- Keeps two ball bearings apart on a pivot shaft that carries a robot's upper body.
- The bearings are 20 × 42 × 12. The facing sides of their inner rings are 142 mm apart.
- Each bearing sits in a housing. Inward of the bearing the housing narrows to a throat of 34 mm diameter, 6 mm long.
- The shaft is 19.96 mm in diameter and is pushed in last, from one end, when nobody can reach between the housings any more.
- Outer rings and housings swing 20° each way against the shaft.
- Load: end thrust only, below 300 N.
- Needed: 1 a year.

Spacing two rings is simple. The difficulty is that the sleeve must be in place before the shaft that will hold it. So I let the housings hold it. The body is 33.2 mm in diameter and reaches 5 mm into each 34 mm throat, where it rests with 0.4 mm of radial play until the shaft comes.

The bore is 20.5 mm, which gives the 19.96 mm shaft 0.27 mm of radial room. The play in the throats must be more than that, or the shaft doesn't lift the sleeve clear of them. A 33.5 mm body has only 0.25 mm of play: the sleeve's 0.6 kg would stay on housings that swing, and the body would rub there. At 33.2 mm the sleeve lies up to 0.4 mm low, the 0.3 mm chamfer in its bore lets the shaft pick it up, and it hangs 0.13 mm clear of the throats.

At each end a nose 27 mm in diameter and 1 mm long touches only the inner ring. Without that step the wide body would lie right up against the bearing's seal or cage, and both move against the inner ring. On the nose's face 300 N is little more than 1 MPa, so mild steel is enough. It is turned and drilled from bar, 142 mm over the noses.

The model, in CadQuery:

```python
"""Pedestal sleeve."""

import cadquery as cq

EDGE = 0.3  # chamfer on this sleeve's turned edges
BEARINGS = {"6800": (10, 19, 5), "7000": (10, 26, 8), "6801": (12, 21, 5), "6901": (12, 24, 6), "6001": (12, 28, 8), "6902": (15, 28, 7), "6004": (20, 42, 12), "3004": (20, 42, 16), "6206": (30, 62, 16)}
PLATE = 10
GAP = 3
SEAT_W = BEARINGS["6004"][2]
RING_D = 27
PIPE = (20.5, 26.9)
THROAT_D = 34
SLEEVE_D = THROAT_D - 0.8  # more play than the shaft has in the bore, so that the shaft lifts the sleeve clear of the throats
SLEEVE_NOSE = 1
TRUNK_D = 192
PEDESTAL_D = TRUNK_D - 2 * (PLATE + GAP)

length = PEDESTAL_D - 2 * SEAT_W

nose = cq.Workplane("XY").circle(RING_D / 2).extrude(length)

result = (
    cq.Workplane("XY", origin=(0, 0, SLEEVE_NOSE))
    .circle(SLEEVE_D / 2)
    .extrude(length - 2 * SLEEVE_NOSE)
    .edges("%CIRCLE")
    .chamfer(EDGE)
    .union(nose)
    .faces(">Z")
    .workplane(origin=(0, 0, length))
    .hole(PIPE[0])
    .faces("<Z or >Z")
    .edges()
    .chamfer(EDGE)
)
```
